- Carries the product's name and ratings on top of a small servo.
- Datum: the output's axis. A round boss, 12.4 mm across and 1.2 high, stands there. The flat top runs 23.4 mm from the axis to the start of a ramp, and is 16.1 mm wide between bevelled edges.
- The cover will be sunk 0.15 mm to whatever outline is chosen, with 0.1 mm of play round it.
- Fingers, grease and dust; the case can reach 65 °C.
- It must go on by hand in one move and not peel at its edges.
- 30,000 a year.

PET foil stands grease and 65 °C, and comes self-adhesive on a roll, ready to be kiss-cut on a steel-rule die.

The label is 15.0 wide, which leaves 0.55 to each bevel, and ends about 1.4 before the ramp. At the output end it is cut to an arc of radius 7.6 about the axis. That keeps it 1.4 clear of the boss, and the arc shows which way round it goes.

The arc leaves two pointed tips, where peeling would start. They are rounded to 1.0, and so are the square end's corners. Rounded to 0.2, the tips would end only 0.4 wide, with hardly any glue to hold them; at 1.0 they end 2 wide. Steel rule doesn't bend tighter than about 0.8, so even 0.5 at the square end would be too little. The cover's recess has to follow, with corners of 1.1 for its 0.1 of play. At 0.2 thick the foil stands only 0.05 out of its recess, so a finger finds little edge to lift.

CAD program (build123d, mm):

```python
"""Label. The output's axis stands at x = 10.05, y = 0, with the ramp toward -x; z = 0 is the glued underside."""

from build123d import *

CASE_L = 40.3
CASE_W = 20.2
OUTPUT_X = (CASE_L - CASE_W) / 2
LABEL_X0, LABEL_W, LABEL_R, LABEL_ARC_R, LABEL_TIP_R = -12.0, 15.0, 1.0, 7.6, 1.0  # steel rule bends to about 0.8
LABEL_T = 0.2


def level(z, x=0.0, y=0.0):
    return Plane(origin=(x, y, z), x_dir=(1, 0, 0), z_dir=(0, 0, 1))


def label_outline(z, grow=0.0):
    with BuildSketch(level(z)) as outline:
        with Locations((OUTPUT_X, 0)):
            Rectangle(OUTPUT_X - LABEL_X0, LABEL_W, align=(Align.MAX, Align.CENTER))
            Circle(LABEL_ARC_R, mode=Mode.SUBTRACT)
        fillet(outline.vertices().group_by(Axis.X)[-1], LABEL_TIP_R)
        fillet(outline.vertices().group_by(Axis.X)[0], LABEL_R)
        if grow:
            offset(amount=grow)
    return outline.sketch


with BuildPart() as label:
    extrude(label_outline(0), LABEL_T)

result = label.part
```
